Behind each RJ45 port, a small carrier holds eight spring contacts in line until they are soldered to a board, and guides their tips afterwards. In mm, x from the port's middle, y from the plug cavity's roof, z rearward; the board's front is at z 18.
- Pocket: 10.6 wide, y −4.6 to 8.7. The plug stops at z 8.05.
- Contacts: 1.02 pitch, legs alternately at y 4.9 and 7.4, 0.7 x 0.4 in section, with barbs 0.9 across. They are pressed in from the front until a collar stops at z 15.5.
- Tips: 0.45 wide, 0.4 thick, centred at y −2.4, z 9.7, sloping 28 degrees. They must rest preloaded and be free to lift.
- Behind some ports a 5.6 diameter nut and an M3 screw stand 3.2 out of the board, at x ±0.8, y 0.
- It passes through wave soldering. V-0.
- Moulds open straight only; 1.2 million a year.

Solder heat on thin walls points to PBT-GF30 V0. The piece is a bar and a comb joined by two 0.9 mm cheeks, and everything between them is open. That leaves room for the contacts in front and for the nut and screw behind.

The bar is 2.5 mm thick and ends at the board. Its holes are 0.81 x 0.43 mm: the 0.7 mm leg slides through and the 0.9 mm barbs bite. A flare at the front leads each pointed leg in.

The comb's slots are 0.58 mm wide, leaving 0.065 mm each side of a tip and 0.44 mm of plastic between slots. Their floor at y −2.58 is where the tips press before a plug lifts them. Slots and holes all run along z, so the two mould halves form them without slides. The front edge is chamfered to enter the pocket.

The part in FreeCAD (millimetres):

```python
"""Contact insert."""

from math import cos, radians, tan

import FreeCAD as App
import Part
from FreeCAD import Vector

DRAFT = 0.5
STEP = 0.2  # where two parts of a mould meet
PIN_PITCH = 1.02
FACE_Z = -0.5
STOP_Z = FACE_Z + 8.55
BOARD_Z = 18
LEAD_IN = 0.5
INSERT_W, INSERT_TOP, INSERT_BOTTOM, CHEEK = 10.2, 8.6, -4.5, 0.9
BAR_Y, BAR_Z, HOLE_W, HOLE_H, HOLE_FLARE = 3.5, BOARD_Z - 2.5, 0.81, 0.43, 0.25
COMB_W, COMB_FLARE, COMB_H, COMB_TOP = 0.58, 0.1, 1.1, 0.2
COMB_Z, COMB_BACK = STOP_Z + 0.2, STOP_Z + 2.2
STRIP_T = 0.4
LEG_LOW, LEG_HIGH, SLOPE = 4.9, 7.4, 28
TIP_Y = -2.4
COMB_FLOOR = TIP_Y - STRIP_T / 2 * cos(radians(SLOPE))  # the tips press on it
PINS = [((k - 3.5) * PIN_PITCH, (LEG_LOW, LEG_HIGH)[k % 2]) for k in range(8)]  # pins 8 to 1


def both_sides(half):
    """An outline from its right half."""
    return half + [(-x, *rest) for x, *rest in reversed(half)]


def prism(points, direction):
    """A closed outline, extruded."""
    return Part.Face(Part.makePolygon(points + points[:1])).extrude(direction)


def drafted(width, y0, y1, z0, z1):
    """A block that has these sizes at z0 and narrows toward z1."""
    height = abs(z1 - z0)
    inset = height * tan(radians(DRAFT))
    x, y = width / 2, (y1 - y0) / 2
    block = Part.makeWedge(-x, 0, -y, inset - y, inset - x, x, height, y, y - inset, x - inset)
    # a wedge narrows along its Y axis
    turn = App.Rotation(Vector(0, 1, 0), Vector(0, 0, z1 - z0))
    block.Placement = App.Placement(Vector(0, (y0 + y1) / 2, z0), turn)
    return block


def nut_room():
    """The open back of an insert, between its cheeks: the board's nut and its screw stand free in it."""
    return drafted(INSERT_W - 2 * CHEEK, 2 * INSERT_BOTTOM, BAR_Y, BOARD_Z, COMB_BACK)


# guides a contact's tip
outline = both_sides([(COMB_W / 2 + COMB_FLARE, COMB_Z), (COMB_W / 2, COMB_Z + LEAD_IN), (COMB_W / 2, COMB_BACK)])
slot = prism([Vector(x, COMB_TOP, z) for x, z in outline], Vector(0, COMB_FLOOR - COMB_TOP, 0))

# grips a contact's leg
outline = both_sides([(HOLE_H / 2 + HOLE_FLARE, BAR_Z), (HOLE_H / 2, BAR_Z + LEAD_IN), (HOLE_H / 2, BOARD_Z)])
hole = prism([Vector(-HOLE_W / 2, y, z) for y, z in outline], Vector(HOLE_W, 0, 0))

# a bar and a comb between two cheeks
contact_insert = drafted(INSERT_W, INSERT_BOTTOM, INSERT_TOP, BOARD_Z, COMB_Z)
front = min(contact_insert.Faces, key=lambda face: face.CenterOfMass.z)
contact_insert = contact_insert.makeChamfer(LEAD_IN / 2, front.Edges)
contact_insert = contact_insert.cut(drafted(INSERT_W - 2 * CHEEK, BAR_Y - 2 * STEP, 2 * INSERT_TOP, COMB_Z, BAR_Z))
contact_insert = contact_insert.cut(nut_room())
for x, _ in PINS:
    contact_insert = contact_insert.cut(slot.translated(Vector(x, 0, 0)))
contact_insert = contact_insert.cut(
    drafted(7 * PIN_PITCH + COMB_W, COMB_FLOOR + COMB_H, COMB_TOP, COMB_Z, COMB_BACK)  # the window over the teeth
)
for x, y in PINS:
    contact_insert = contact_insert.cut(hole.translated(Vector(x, y, 0)))

result = contact_insert.removeSplitter()
Part.show(result)
```
